- Presses a router spindle into the notch that holds its upper end.
- Spindle body: 26 mm in diameter. Its axis is the datum; y points to the rear.
- The notched plate: 12 mm thick, front face at y -14.5, notch 26.2 mm wide and open to the front.
- Two M4 x 35 bolts at x ±22 run rearward, at half the plate's thickness, into barrel nuts centred at y -2.
- The spindle must be gripped before the bolts run out of pull, also when it is slightly under size.
- Load: a 20 N cut at the cutter reaches this end as 6 N, a 130 N stall as about 38 N.
- The spindle comes out for repair, so the cap must too.
- One for each machine, 20 a year.

38 N is small, so what matters is that the cap touches the right thing first. A tongue 20 mm wide enters the notch and bears on the spindle while the bar in front of it still stands 1 mm clear of the plate. All the bolts' pull therefore goes into the spindle, and that millimetre takes up variations in diameter.

The tongue's end is hollowed to the spindle's own 26 mm, over a width of about 15 mm, so it does not dent the body along one line.

The bar is 62 x 12 mm, cut from 12 mm plywood like a small panel, then drilled through from front to back with two 4.5 mm holes. The M4 x 35 bolts cross 12 mm of bar and the gap and still pass right through the barrel nuts. In front of the hollow, 14.5 mm of wood remains at the middle, where the bar bends most.

The model, in CadQuery:

```python
"""Fork cap. Its tongue bears on the spindle before its bar meets the fork.

The origin lies 29 mm behind the spindle's axis, which is at y = -TOOL_AHEAD.
"""

import cadquery as cq

PLY = 12
CORNER = 2.2  # inside corners, for a 4 mm cutter
ROUND = 3  # outside corners of the small plates
CLEAR_M4 = 4.5
FORK_FRONT = 43.5
TOOL_AHEAD = 29
SPINDLE_D = 26
CAP_WIDTH = 62
CAP_GAP = 1
CAP_BOLT_X = 22
SIDES = (-1, 1)

CAP_BACK = -FORK_FRONT - CAP_GAP
CAP_BOLTS = [(side * CAP_BOLT_X, 0) for side in SIDES]

tongue, tip = SPINDLE_D / 2 - 3, -TOOL_AHEAD - 10.5

spindle = (
    cq.Workplane("XY", origin=(0, -TOOL_AHEAD, 0))
    .circle(SPINDLE_D / 2)
    .extrude(PLY)
)
bolts = (
    cq.Workplane("XZ", origin=(0, CAP_BACK, PLY / 2))
    .pushPoints(CAP_BOLTS)
    .circle(CLEAR_M4 / 2)
    .extrude(PLY)
)

cap = (
    cq.Workplane("XY")
    .polyline([
        (CAP_WIDTH / 2, CAP_BACK - PLY),
        (CAP_WIDTH / 2, CAP_BACK),
        (tongue, CAP_BACK),
        (tongue, tip),
        (-tongue, tip),
        (-tongue, CAP_BACK),
        (-CAP_WIDTH / 2, CAP_BACK),
        (-CAP_WIDTH / 2, CAP_BACK - PLY),
    ])
    .close()
    .extrude(PLY)
    .edges("|Z")
    .edges(cq.selectors.BoxSelector(
        (-tongue - 1, CAP_BACK - 1, 0), (tongue + 1, CAP_BACK + 1, PLY)))
    .fillet(CORNER)
    .edges("|Z and (<X or >X)")
    .fillet(ROUND)
    .cut(spindle)
    .cut(bolts)
)

result = cap
```
